Thirteen seed meters sit side by side on a sowing robot, 95 mm apart: 390 bodies a year. Each houses a wheel 60 mm in diameter and 24 wide, with cells in its rim, on a 14 mm hexagon shaft. The wheel drops in from above before the shaft goes through.

From the shaft's axis, a steel bar's face stands 118 mm ahead, from 5 to 65 mm below, with M5 threads 28 mm either side at 35 below. Above the bar, a 2 mm ASA cover is bonded over the body's open front, up to 72 mm above the axis. The seed hopper rests 35 mm above the axis and is held by one M4 bolt 37 mm behind it; it is removed often. A brush 25 mm wide wipes the wheel ahead of its top. Seed must land in an opener whose top lies 109 mm below, between 67 and 168 ahead; a steel foot 8 mm thick covers it from 96 to 141. To set the sowing depth, the opener moves up to 15 mm higher or 5 lower. Pellets of 1.3 mm or more mustn't slip past the wheel. Sun, dust and rain are normal.

Chamber, chute, hopper seat and mounting flange have to keep their places to one another, so I make them one piece. At 390 a year, moulding suits a shape that would be slow to mill, and ASA stands sunlight.

The chamber follows the rim at 0.6 mm. Beside the rim its 0.6° of draft leaves up to 0.85 mm, or 1.1 when the wheel slides to the other side, so a 1.3 mm pellet can't pass. It is open at the top for the wheel, with a pocket for the brush. Seed leaves under the wheel and rolls down a 40° floor that ends 81 mm ahead, over the opener. When the opener is at its highest, the chute's end stands 11 mm inside it, with room on both sides but only 1 mm between its side walls and the foot ahead. A bent foot can be that far out, so the walls' front edges should go back 2 mm there before the mould is cut; the model still lacks this.

Walls are mostly 2.5 to 4 mm. The outside has 1° of draft from the middle plane, where the mould parts. One slide forms the chamber from above, another the chute from the front. The 4 mm flange is 72 mm wide, clear of the next meter. Behind the wheel a boss takes a threaded metal insert, since a thread in plastic would wear out. Its hole is 5.6 mm wide, for the usual M4 heat-set insert; a 5 mm hole would be 0.6 too narrow, so the insert would push out too much plastic and strain the boss. The boss is 10 mm across, which leaves 2.2 of wall.

The part in FreeCAD (millimetres):

```python
"""Meter body. Its origin is the seed shaft. The wheel drops in from above; seed falls from its underside and rolls down the chute."""

import math
import FreeCAD as App
import Part
from FreeCAD import Vector

CLEAR = {3: 3.4, 4: 4.5, 5: 5.5, 6: 6.6, 8: 9, 10: 11, 12: 13.5, 16: 16.5, 20: 21}  # holes for screws
CELL_WHEEL_D = 60
CELL_WHEEL_W = 24
METER_FRONT = 118
METER_TOP = 35
METER_SCREW_Y = 28
ROW_BAR_Z = -35
METER_WALL, METER_PLATE, METER_WING, METER_SEAT, DRAFT, CHAMBER_DRAFT = 3, 4, (70, 72), 45, 1, 0.6
CHUTE_FALL, CHUTE_L, CHUTE_UNDER = 40, 128, 27  # the floor that the seed rolls down
HOPPER_SCREW_X = -37
X, Y, Z = Vector(1, 0, 0), Vector(0, 1, 0), Vector(0, 0, 1)


def outline(points, y=0, inset=0):
    """A wire at y through corners (x, z) or (x, z, radius), given counterclockwise in x and z; inset moves it inward."""
    corners, ends = [Vector(p[0], y, p[1]) for p in points], []
    for k, p in enumerate(corners):
        a, b = (corners[k - 1] - p).normalize(), (corners[(k + 1) % len(corners)] - p).normalize()
        half, middle = a.getAngle(b) / 2, (a + b).normalize()
        shift = inset if a.z * b.x > a.x * b.z else -inset  # an inner corner's radius grows
        radius = points[k][2] - shift if len(points[k]) > 2 else 0
        p = p + middle * (shift / math.sin(half))
        back = radius / math.tan(half)
        ends.append((p + a * back, p + middle * (radius / math.sin(half) - radius) if radius else None, p + b * back))
    edges = []
    for k, (start, mid, end) in enumerate(ends):
        if mid is not None:
            edges.append(Part.Arc(start, mid, end).toShape())
        edges.append(Part.LineSegment(end, ends[(k + 1) % len(ends)][0]).toShape())
    return Part.Wire(edges)


def drafted(points, half):
    """Two halves that run from the outline at y = 0 to both sides and get smaller by the draft."""
    inset = half * math.tan(math.radians(DRAFT))
    return [Part.makeLoft([outline(points), outline(points, side * half, inset)], True, True) for side in (1, -1)]


def polygon(points):
    """A flat face through the points."""
    return Part.Face(Part.makePolygon(points + points[:1]))


def chute_floor(along, under=0):
    """A point (x, z) so far down the chute, and so far under its floor."""
    a, n = math.radians(CHUTE_FALL), CHUTE_UNDER + under
    return along * math.cos(a) - n * math.sin(a), -along * math.sin(a) - n * math.cos(a)


def meter_chamber():
    """The room for the cell wheel and the brush. Beside the wheel's rim it leaves 1.1 at most, so no seed of 1.3 or more passes."""
    r, w, top, lean = CELL_WHEEL_D / 2 + 0.6, CELL_WHEEL_W / 2 + 0.2, METER_TOP, math.tan(math.radians(CHAMBER_DRAFT))
    x, z = r * math.cos(math.radians(CHAMBER_DRAFT)), -r * math.sin(math.radians(CHAMBER_DRAFT))
    rise = lambda x0, z0, z1: (x0 + (z1 - z0) * lean, z1)
    y = -2 * w
    corners = [(x, z), rise(x, z, 20), (r + 8.7, 20), rise(r + 8.7, 20, top), (-rise(x, z, top)[0], top), (-x, z)]
    points = [Vector(px, y, pz) for px, pz in corners]
    edges = [Part.Arc(points[-1], Vector(0, y, -r), points[0]).toShape()]
    edges += [Part.LineSegment(a, b).toShape() for a, b in zip(points, points[1:])]
    room = Part.Face(Part.Wire(edges)).extrude(Y * (4 * w))
    wide = rise(w, -r - 1, top)[0]
    sides = polygon([Vector(-2 * r, -w, -r - 1), Vector(-2 * r, w, -r - 1), Vector(-2 * r, wide, top), Vector(-2 * r, -wide, top)])
    return room.common(sides.extrude(X * (4 * r)))


def meter_chute():
    """The room in front of the wheel, drafted toward the front, where the row bar and the meter's cover close it."""
    r, t, (x, z), lean = CELL_WHEEL_D / 2 + 0.8 + METER_WALL, METER_WALL, METER_WING, math.tan(math.radians(DRAFT))
    end, half = chute_floor(200), 11
    corners = [chute_floor(5), end, (end[0], z - t + 1), (x + t / 2, z - t, 2), (r + 8.7, 28, 3), (r + 8.7, 17.3, 3), (r, 16.7, 2), (r, -12, 30), (r - 8.8, -22.2), (-10, -22.8)]
    room = Part.Face(outline(corners, -2 * half)).extrude(Y * (4 * half))
    wide = half + (end[0] + 20) * lean
    sides = polygon([Vector(-20, -half, end[1]), Vector(end[0], -wide, end[1]), Vector(end[0], wide, end[1]), Vector(-20, half, end[1])])
    return room.common(sides.extrude(Z * (-2 * end[1])))


def hopper_screw_hole():
    """For a heat-set insert M4."""
    return Part.makeCylinder(2.8, 15, Vector(HOPPER_SCREW_X, 0, METER_TOP), -Z)


r, f, t, top, z = CELL_WHEEL_D / 2 + 0.8 + METER_WALL, METER_FRONT, METER_WALL, METER_TOP, ROW_BAR_Z
case = [(-r, top + 2), (-r, -23, 30), (*chute_floor(18, t), 2), (*chute_floor(CHUTE_L, t), 1), (f + 2, z - 22), (f + 2, METER_WING[1]),
        (*METER_WING, 5), (METER_SEAT, top + 2)]
flange = [(f - METER_PLATE, z - 19, 1.5), (f + 2, z - 19), (f + 2, z + 19), (f - METER_PLATE, z + 19, 1.5)]

solids = drafted(case, CELL_WHEEL_W / 2 + 0.7 + t) + drafted(flange, METER_SCREW_Y + 8)
solids.append(Part.makeCylinder(5, 18, Vector(HOPPER_SCREW_X, 0, top - 18)))
solids.append(Part.makeCone(0, 5, 5, Vector(HOPPER_SCREW_X, 0, top - 23)))
part = solids[0].multiFuse(solids[1:]).removeSplitter()

part = part.cut(Part.makeBox(METER_SEAT + 50, 40, 5, Vector(-50, -20, top)))
part = part.cut(Part.makeBox(10, 100, 200, Vector(f, -50, -120)))
part = part.cut(meter_chamber())
part = part.cut(meter_chute())
part = part.cut(Part.makeCylinder(9, 40, Vector(0, -20, 0), Y))
for s in (1, -1):
    part = part.cut(Part.makeCylinder(CLEAR[5] / 2, METER_PLATE, Vector(f, s * METER_SCREW_Y, z), -X))
part = part.cut(hopper_screw_hole())

result = part.removeSplitter()
Part.show(result)
```
